A bevel gear ring in a robot wrist must be set along its axis until it meshes with 0.12 mm of backlash. The ring has 48 teeth of module 3 on a 60° pitch cone. Behind the teeth is a shoulder of 146.5 mm diameter, then a pilot of 140 mm that carries a bearing's inner ring, about 148 mm outside. Between shoulder and bearing there is nominally 1 mm of room, and eight screws press the stack together with about 40 kN. Castings and gears vary, so the fitter has to find the right distance on each of 400 wrists a year.

What varies is a thickness, so the part is a flat ring that is ground to suit. Moving the gear along its axis changes the backlash by 2 × tan 20° × sin 60° = 0.63 of the movement. To correct 0.03 mm of backlash, the fitter changes the thickness by about 0.05 mm, which a surface grinder holds easily. But grinding only takes away, and with a ring of 1 mm, just the nominal room, a wrist that needs even 0.05 mm more can't be set. So I draw the blank 1.5 mm thick, and the fitter grinds it down to what each wrist needs: by 0.5 mm where the room is nominal.

I cut the ring by laser from tempered spring steel strip, which is flat and hard and isn't squashed by the clamping: 40 kN on 1,420 mm² is 28 MPa. The bore is 140.2 mm, so it slips over the pilot. The outside is 146.5 mm, level with the gear's shoulder, so the whole shoulder bears. One full-thickness ring is better than a stack of foils, which would settle and could be assembled in the wrong number.

CAD program (OpenSCAD, mm):

```openscad
// Backlash shim.

$fn = 360;

SHIM = [140.2, 146.5, 49, 50.5];  // the blank: the bearing stands at 50, and the rest is stock to grind
eps = 0.01;

module flat_ring(sizes) {
    bore = sizes[0];
    d = sizes[1];
    thickness = sizes[3] - sizes[2];

    difference() {
        cylinder(d = d, h = thickness);
        translate([0, 0, -eps])
            cylinder(d = bore, h = thickness + 2 * eps);
    }
}

flat_ring(SHIM);
```
